Last link of a robot arm: it joins the wrist to the tool flange and feels the forces between them. Tool face z = 0, wrist toward −z.

- Wrist spigot: 65 mm, ends at z = −45.1. Six radial M3 threads at z = −49.7, every 60° from 30°; 3 mm key at 0°, z = −52.9, out to radius 34.4.
- Wrist barrel: 70 mm mouth at z = −53.6. A 7.5 mm rubber ring covers the seam on a 73.2 mm seat.
- Tool flange: 63 mm across, its 29 mm hub face at z = −19. Four M4 screws at radius 10, from 45°; 4 mm dowels at x = ±10.5.
- Overload bushes, 5 mm across, at radius 24: 90°, 210°, 330°. Their 8 mm heads on the wrist side, and a land on the tool flange out to radius 28, each stand 0.07 mm off this part and stop it when overloaded.
- Circuit board, 56.8 mm across, on M3 posts at radius 24.5: 60°, 180°, 300°.
- M8 × 0.5 socket at 0°, z = −33.
- Measure 50 N and 10 N m in all directions with foil gauges.
- Outside at most 80 mm; 4,000 a year.

The gauges need a part that bends measurably and springs back fully, so the body is one piece of 7075-T6 with no joint in the measuring path. It is turned, then milled.

A 5 mm web crosses the body behind the tool flange. It has only 0.07 mm to the overload stops on each side, so its thickness is held to 0.01 mm. Slots 3 mm wide leave a 30 mm hub on three spokes, each 8 mm wide. Each spoke ends in a leaf 1.6 mm thick, which gives way along the spoke and lets it bend cleanly. At 10 N m the most loaded spoke takes about 2 × 10,000 / (3 × 24.2) = 275 N, or 76 MPa at its root.

One dowel hole is round and the other a slot, so the second dowel only sets the angle. The bush holes are 5.5 mm, free of the 5 mm bushes.

Toward the wrist a 58 mm room takes the board. The collar has six countersinks and an open key slot, and its nose reaches 2 mm into the barrel. A flat at 0° seats the socket.

The part in FreeCAD (millimetres):

```python
"""Sensor body."""

import math
import FreeCAD as App
import Part
from FreeCAD import Vector

TOOL_REACH = 99.6  # axis 5 to the tool face
SLIP = 0.02  # off a shaft's radius, where it slides in or is bonded
LEAD = 0.4  # lead-in chamfers


class KEY:  # the radial dowel that clocks a wrist seam or a tube's end
    d = 3


CLEAR = {3: 3.4, 4: 4.5}


class SMALL:
    r = 38
    end = -46
    band = 7.5
    band_seat = 1.4


class COLLAR:
    bore_r = 32.5
    r = SMALL.r - SMALL.band_seat
    seat = 7.2
    nose_r = 34.7
    length = 9.5
    sink = 1
    screws = 6
    at = 3.6
    cone_r = 3.15
    sunk = 0.05
    slot = 4.6


class FACE:
    r = 31.5
    proud = 6.5
    thick = 18


class SENSOR:
    r = 37.5
    back = -TOOL_REACH - SMALL.end + SMALL.band
    room_r = 29
    floor = -24
    hub_r = 15
    bolt_r = 10
    dowel = 4
    dowel_slot = 4.6
    dowel_r = 10.5
    spokes = (20, 140, 260)
    posts = (60, 180, 300)
    post_r = 24.5
    spoke_w = 8
    slot = 3
    leaf_r = (24.2, 25.8)
    leaf = 22
    flat = 34.5
    flat_z = (-39, -27)
    socket_z = -33
    socket = 8


class STOP:
    angles = (90, 210, 330)
    at_r = 24
    hole = 5.5


UP = Vector(0, 0, 1)


def polar(r, degrees, z=0):
    return Vector(r * math.cos(math.radians(degrees)), r * math.sin(math.radians(degrees)), z)


def spaced(count, half_step=True):
    return [(k + 0.5 * half_step) * 360 / count for k in range(count)]


def arc(r, start, end, centre=Vector()):
    return Part.Arc(*[centre + polar(r, a) for a in (start, (start + end) / 2, end)]).toShape()


def line(a, b):
    return Part.LineSegment(a, b).toShape()


def prism(edges, height):
    wire = Part.Wire(Part.sortEdges(edges)[0])
    return Part.Face(wire).extrude(Vector(0, 0, height))


def turned(outer, inner):
    """Revolves an outline of (r, z). Both chains run upward."""
    points = [Vector(r, 0, z) for r, z in [*outer, *reversed(inner)]]
    section = Part.Face(Part.makePolygon(points + points[:1]))
    return section.revolve(Vector(), UP, 360)


def holes(places, d, depth):
    """Plain holes, up from each place."""
    return [Part.makeCylinder(d / 2, depth, p) for p in places]


def collar_holes(back):
    """Countersinks to ISO 15065, and the slot for the spigot's key."""
    cutters = []
    z, r = back - COLLAR.at, COLLAR.r - COLLAR.sunk
    for a in spaced(COLLAR.screws):
        outward = polar(1, a)
        cone_h = COLLAR.cone_r + 0.15
        cutters.append(Part.makeCone(0, cone_h, cone_h, polar(r - COLLAR.cone_r, a, z), outward))
        cutters.append(Part.makeCylinder(CLEAR[3] / 2, 10, polar(r - 5, a, z), outward))
    width = KEY.d + SLIP
    cutters.append(Part.makeBox(8, width, 2 * COLLAR.slot,
                                Vector(COLLAR.nose_r - 4, -width / 2, back - COLLAR.length - COLLAR.slot)))
    return cutters


def sensor_body_outline():
    s, mouth, front, gap_r = SENSOR, SENSOR.back - COLLAR.length, -FACE.proud, FACE.r + 0.3
    outer = [(COLLAR.nose_r, mouth), (COLLAR.nose_r, s.back - COLLAR.seat), (COLLAR.r, s.back - COLLAR.seat), (COLLAR.r, s.back), (s.r, s.back), (s.r, front - 2.5), (s.r - 2.5, front)]
    inner = [(COLLAR.bore_r + LEAD, mouth), (COLLAR.bore_r, mouth + LEAD), (COLLAR.bore_r, s.back + COLLAR.sink), (s.room_r, s.back + COLLAR.sink), (s.room_r, s.floor),
             (5, s.floor), (5, -FACE.thick - 1), (gap_r, -FACE.thick - 1), (gap_r, front - 1), (gap_r + LEAD, front)]
    return outer, inner


def sensor_slots(height):
    """The two slots that go with a spoke along x: one from its side round the hub to the next spoke, and one behind
    the thin leaf that carries its outer end."""
    s, half, pitch = SENSOR, SENSOR.slot / 2, 360 / len(SENSOR.spokes)
    near, far, behind = s.hub_r + half, s.leaf_r[0] - half, s.leaf_r[1] + half
    low, high = s.spoke_w / 2, s.spoke_w / 2 + s.slot  # the sides of the straight leg
    a, b = (math.degrees(math.asin((low + half) / r)) for r in (far, near))
    c, d = (math.degrees(math.asin(high / r)) for r in (far - half, near + half))
    far_end, near_end = polar(far, a), polar(near, b)
    side = [
        arc(far - half, c, s.leaf),
        arc(half, s.leaf, s.leaf + 180, polar(far, s.leaf)),
        arc(far + half, a, s.leaf),
        arc(half, a, -90, far_end),
        line(Vector(far_end.x, low, 0), Vector(near_end.x, low, 0)),
        arc(half, -90, b - 180, near_end),
        line(polar(near + half, d), polar(far - half, c)),
    ]
    other_side = [e.mirror(Vector(), polar(1, pitch / 2 + 90)) for e in side]
    round_hub = [*side, *other_side, arc(near - half, b, pitch - b), arc(near + half, d, pitch - d)]
    behind_leaf = [
        arc(behind - half, -s.leaf, s.leaf),
        arc(half, s.leaf, s.leaf + 180, polar(behind, s.leaf)),
        arc(behind + half, -s.leaf, s.leaf),
        arc(half, -s.leaf - 180, -s.leaf, polar(behind, -s.leaf)),
    ]
    return [prism(round_hub, height), prism(behind_leaf, height)]


def dowel_slot(length, width, height):
    x, r = (length - width) / 2, width / 2
    return prism([
        line(Vector(-x, -r, 0), Vector(x, -r, 0)),
        arc(r, -90, 90, Vector(x, 0, 0)),
        line(Vector(x, r, 0), Vector(-x, r, 0)),
        arc(r, 90, 270, Vector(-x, 0, 0)),
    ], height)


s = SENSOR
body = turned(*sensor_body_outline())

cutters = []
for slot in sensor_slots(6):
    for turn in s.spokes:
        cutters.append(slot.rotated(Vector(), UP, turn).translated(Vector(0, 0, s.floor)))
cutters += holes([polar(s.bolt_r, a, s.floor) for a in spaced(4)], CLEAR[4], 6)
cutters += holes([polar(s.post_r, a, s.floor) for a in s.posts], 3, 6)
cutters += holes([polar(STOP.at_r, a, s.floor) for a in STOP.angles], STOP.hole, 6)
cutters += holes([Vector(-s.dowel_r, 0, s.floor)], s.dowel, 6)
# the second dowel only clocks the flange
cutters.append(dowel_slot(s.dowel_slot, s.dowel, 6).translated(Vector(s.dowel_r, 0, s.floor)))
body = body.cut(cutters)

flat = Part.makeBox(s.r - s.flat + 1, 2 * s.r, s.flat_z[1] - s.flat_z[0], Vector(s.flat, -s.r, s.flat_z[0]))
body = body.cut(flat)
socket = Part.makeCylinder(s.socket / 2, 8 + 1, Vector(s.flat - 8, 0, s.socket_z), Vector(1, 0, 0))  # M8 x 0.5 panel socket
body = body.cut(socket)
for cutter in collar_holes(s.back):
    body = body.cut(cutter)

result = body.removeSplitter()
Part.show(result)
```
